A surveying instrument's upper part locks onto this levelling body. Depths count down from its top face, in mm; 2,000 a year, outdoors.

- Three 11 mm bushes, radius 56.5 (0°, 120°, 240°), clamped between a 12.4 mm collar at depth 17 and a 12.6 mm nut at depth 1; an M3 screw presses each from outside at depth 9.
- Three 10 mm feet, radius 36 (60°, 180°, 300°), reach depth 16.6. Round each, a 15 mm pad of the upper part stands on the top face.
- Central laser holder: 30 mm across, to depth 3.
- Lock ring: 89 mm across, depths 12 to 14. Its 10 mm lever swings from 60° to 80°; at 60° an M3 pin, radius 50, stands 2 above it.
- Wave spring, 56.4 to 61.4 mm across, pushes up at depth 9.2 with 200 N.
- Jolts lift the ring 0.5, then push 350 N at one foot.
- Bottom cover: seated at depth 17; three M3 screws, radius 22.5 (0°, 120°, 240°); rim 89.8 to 92.7 mm across, up to depth 12.3.
- Vial: 15.6 mm mount, radius 60 at 321°, O-ring at depth 5; three M2 screws from below, radius 4.5, heads at depth 8.

The many seats at different depths suit a die casting in A380 with a 3.5 mm roof. Every pocket opens up or down, so the die needs no slides. Only the holes are finished afterwards, in a jig, and the body is painted.

The bush holes are reamed to 11 mm, in bosses of 17.4 mm that leave about 3 mm of wall. The nuts sit in 1 mm recesses, which makes the clamped height 16 mm.

A continuous land at depth 9.2 carries the wave spring. Beside each foot an 8 mm wide rib ends 0.5 mm above the lock ring and overlaps its edge by 2.8 mm. A jolt therefore ends on the ribs, and the spring is not crushed.

The lever's notch is open at the rim, and a small pocket in its roof takes the M3 pin. The vial stands on a 3 mm floor, drilled for its three screws. A 34 mm hole clears the laser holder by 2 mm all round.

CAD program (CadQuery, mm):

```python
"""Tribrach body. z points up and the top face lies at z = 48, so a depth is 48 - z."""

import math
import cadquery as cq

COARSE = {2: 0.4, 2.5: 0.45, 3: 0.5, 4: 0.7, 5: 0.8, 6: 1}
CAST_WALL = 3.5
FOOTSCREW_R = 56.5
FOOTSCREW_AT = (0, 120, 240)
LEVEL_RECESS = (14.5, 1)
LEVEL_BUSH_D = 11
TRIBRACH_R, TRIBRACH_Z, TRIBRACH_LUG, TRIBRACH_SET_Z = 52, (31, 48), 67.5, 39
VIAL_R, VIAL_AT, VIAL_Z = 60, 321, 43
VIAL_FLOOR = 3
VIAL_SCREW_R = 4.5
FOOT_R = 36
FOOT_AT = (60, 180, 300)
LOCK_Z, LOCK_T, LOCK_TURN, LOCK_AT, LOCK_LEVER_W, LOCK_SCREW_R = 34, 2, 20, 60, 10, 22.5
LOCK_SPRING_H = 2.8
LOCK_RISE = 0.5
SAFETY_H = 2


def polar(r, angle, z=0):
    return (r * math.cos(math.radians(angle)), r * math.sin(math.radians(angle)), z)


def boss(d, x, y, tip, root, draft=1):
    """A drafted round post along z: d at its tip, wider at its root."""
    height = abs(root - tip)
    r_root = d / 2 + height * math.tan(math.radians(draft))
    return cq.Solid.makeCone(d / 2, r_root, height, cq.Vector(x, y, tip), cq.Vector(0, 0, root - tip))


def spun(profile):
    """A solid of revolution about z from (diameter, z)."""
    return cq.Workplane("XZ").polyline([(d / 2, z) for d, z in profile]).close().revolve(360, (0, 0, 0), (0, 1, 0))


def tribrach_outline():
    low = TRIBRACH_Z[0]
    disc = cq.Face.makeFromWires(cq.Wire.makeCircle(TRIBRACH_R, cq.Vector(0, 0, low), cq.Vector(0, 0, 1)))
    lugs = []
    for angle, tip, half in [*((a, TRIBRACH_LUG, 9.3) for a in FOOTSCREW_AT), (VIAL_AT, VIAL_R + 11, 10.6)]:
        corners = [(40, -half - 3), (tip, -half), (tip, half), (40, half + 3)]
        lug = cq.Face.makeFromWires(cq.Wire.makePolygon([cq.Vector(x, y, low) for x, y in corners], close=True))
        lug = lug.fillet2D(5, [v for v in lug.Vertices() if v.X > TRIBRACH_R])
        lugs.append(lug.rotate(cq.Vector(0, 0, 0), cq.Vector(0, 0, 1), angle))
    shape = disc.fuse(*lugs).clean().Faces()[0]

    def root(v):
        return abs(math.hypot(v.X, v.Y) - TRIBRACH_R) < 0.1 and abs(v.Y) > 1

    def between(v):
        return math.degrees(math.atan2(v.Y, v.X)) % 360 > VIAL_AT

    shape = shape.fillet2D(3.5, [v for v in shape.Vertices() if root(v) and between(v)])
    return shape.fillet2D(14, [v for v in shape.Vertices() if root(v) and not between(v)])


LOCK_SEAT = LOCK_Z + LOCK_T
LOCK_STOP, LOCK_SPRING_SEAT = LOCK_SEAT + LOCK_RISE, LOCK_SEAT + LOCK_SPRING_H


def lever_notch(mouth=TRIBRACH_Z[0], floor=LOCK_STOP, root=46.5):
    """The lock lever swings between its two flanks."""
    half = LOCK_LEVER_W / 2 + 0.6
    corners = []
    for y, angle, ends in ((-half, -1, (root, 75)), (half, LOCK_TURN, (75, root))):
        c, s = math.cos(math.radians(angle)), math.sin(math.radians(angle))
        corners += [(x * c - y * s, x * s + y * c) for x in ends]
    notch = cq.Workplane("XY", origin=(0, 0, mouth)).polyline(corners).close().extrude(floor - mouth, taper=3)
    return notch.rotate((0, 0, 0), (0, 0, 1), LOCK_AT)


def lever_room():
    """The notch, with the recess into which the safety screw is turned."""
    recess = (
        cq.Workplane("XY", origin=(53.5, 0, LOCK_SEAT))
        .rect(13, 4.4)
        .extrude(SAFETY_H + LOCK_RISE + 0.1, taper=5)
        .rotate((0, 0, 0), (0, 0, 1), LOCK_AT)
    )
    return lever_notch().union(recess)


def tribrach_casting():
    (low, top), roof = TRIBRACH_Z, TRIBRACH_Z[1] - CAST_WALL
    body = cq.Workplane(obj=tribrach_outline()).extrude(top - low, taper=2)
    body = body.faces(">Z").edges().fillet(2)

    groove = spun([(55.6, low), (2 * TRIBRACH_R - 7, low), (2 * TRIBRACH_R - 8.4, roof), (63, roof), (62.4, LOCK_SPRING_SEAT), (56.1, LOCK_SPRING_SEAT)])
    body = body.cut(groove.faces(">Z").edges().fillet(1.5))
    core = spun([(0, low), (49.6, low), (48.4, roof), (0, roof)])
    body = body.cut(core.faces(">Z").edges().fillet(1.5))
    body = body.cut(spun([(0, roof), (34.4, roof), (34, top), (0, top)]))

    # backs the lock ring against a jolt
    x0, x1 = FOOT_R + 5.4, TRIBRACH_R - 2
    stop = (
        cq.Workplane(cq.Plane(origin=((x0 + x1) / 2, 0, roof + 0.6), xDir=(1, 0, 0), normal=(0, 0, -1)))
        .rect(x1 - x0, 8)
        .extrude(roof + 0.6 - LOCK_STOP, taper=2)
    )
    for screw, foot in zip(FOOTSCREW_AT, FOOT_AT):
        body = (
            body.union(boss(17.4, *polar(FOOTSCREW_R, screw)[:2], low, roof, 2))
            .union(boss(6.4, *polar(LOCK_SCREW_R, screw)[:2], low, roof, 3))
            .union(boss(15, *polar(FOOT_R, foot)[:2], LOCK_SPRING_SEAT, roof + 0.6, 3))
            .union(stop.rotate((0, 0, 0), (0, 0, 1), foot))
            .cut(boss(LEVEL_RECESS[0], *polar(FOOTSCREW_R, screw)[:2], top - LEVEL_RECESS[1], top, 20))
        )

    vial = polar(VIAL_R, VIAL_AT)[:2]
    return (
        body.cut(boss(16.1, *vial, VIAL_Z, top, 2))
        .cut(boss(14.6, *vial, VIAL_Z - VIAL_FLOOR, low, 3))
        .cut(lever_room())
    )


body = tribrach_casting()

# Threads stand at the major diameter
pitch = COARSE[3]
bush_hole = spun([(0, -0.4), (LEVEL_BUSH_D + 0.4, -0.4), (LEVEL_BUSH_D + 0.4, 0), (LEVEL_BUSH_D, 0.2), (LEVEL_BUSH_D, 18), (0, 18)])
lock_hole = spun([(0, -0.4), (3, -0.4), (3, 6.5), (3 - pitch, 6.5), (3 - pitch, 6.5 + 2 * pitch), (0, 6.5 + 2 * pitch + 0.3 * (3 - pitch))])
for a in FOOTSCREW_AT:
    set_hole = cq.Solid.makeCylinder(
        1.5,
        0.4 + 5.8 + 2.2 * pitch,
        cq.Vector(*polar(TRIBRACH_LUG + 0.1, a, TRIBRACH_SET_Z)),
        cq.Vector(*polar(-1, a)),
    )
    body = (
        body.cut(bush_hole.translate(polar(FOOTSCREW_R, a, TRIBRACH_Z[0])))
        .cut(lock_hole.translate(polar(LOCK_SCREW_R, a, TRIBRACH_Z[0])))
        .cut(set_hole)
    )

foot_holes = (
    cq.Workplane("XY", origin=(0, 0, TRIBRACH_Z[1]))
    .pushPoints([polar(FOOT_R, a)[:2] for a in FOOT_AT])
    .circle(10.2 / 2)
    .extrude(-13)
)
vial_holes = (
    cq.Workplane("XY", origin=polar(VIAL_R, VIAL_AT, VIAL_Z))
    .pushPoints([polar(VIAL_SCREW_R, VIAL_AT + a)[:2] for a in FOOTSCREW_AT])
    .circle(2.4 / 2)
    .extrude(-(VIAL_FLOOR + 0.5))
)

result = body.cut(foot_holes).cut(vial_holes)
```
